- Ties the front ends of a drone's two payload rails together, and sets the pitch of the two payload pegs.
- Rails: 155 mm between centres. Each has a clamp with a flat underside, 10 mm long along the rail, reaching from 61.5 to 85.5 mm from the middle.
- M3 screws come down through the clamps at ±66.5 mm and go on into the pegs, which are 11 mm in diameter and seat against this part.
- Worst sideways load from a payload: 46 N in all.
- The payload's weight goes down the screws, not through this part.
- 1,000 a year.

Since the payload hangs from the screws, this part works mainly in tension and as a spacer. A strip of 2 mm phenolic laminate is enough, routed to shape without tooling.

It is 12 mm wide, just more than the 11 mm pegs and the 10 mm clamps, so the pegs seat fully on it and the clamps over most of their underside. With its round ends it is 167 mm long and reaches under the rails, which gives the clamps a level seat on both sides of their screws. At a 3.2 mm screw hole, 46 N over 8.8 x 2 mm is 2.6 MPa.

Two more 3.2 mm holes lie 15 mm each side of the middle. They must not carry a main payload: 23 N on each would bend the strip to about 200 MPa.

The part in build123d (millimetres):

```python
"""Cross bar."""

from build123d import *

CLEAR = {2.5: 2.7, 3: 3.2, 4: 4.2}
SIDES = (1, -1)
PLATE_T = 2
RAIL_Y = 155 / 2
CLAMP_SCREW = 11
CROSS_BAR_W = 12


def pierce(points, d):
    with Locations(*[tuple(p)[:2] for p in points]):
        Circle(d / 2, mode=Mode.SUBTRACT)


with BuildPart() as part:
    with BuildSketch():
        SlotCenterToCenter(2 * RAIL_Y, CROSS_BAR_W, rotation=90)
        pierce([(0, s * y) for y in (15, RAIL_Y - CLAMP_SCREW) for s in SIDES], CLEAR[3])
    extrude(amount=PLATE_T)

result = part.part
```
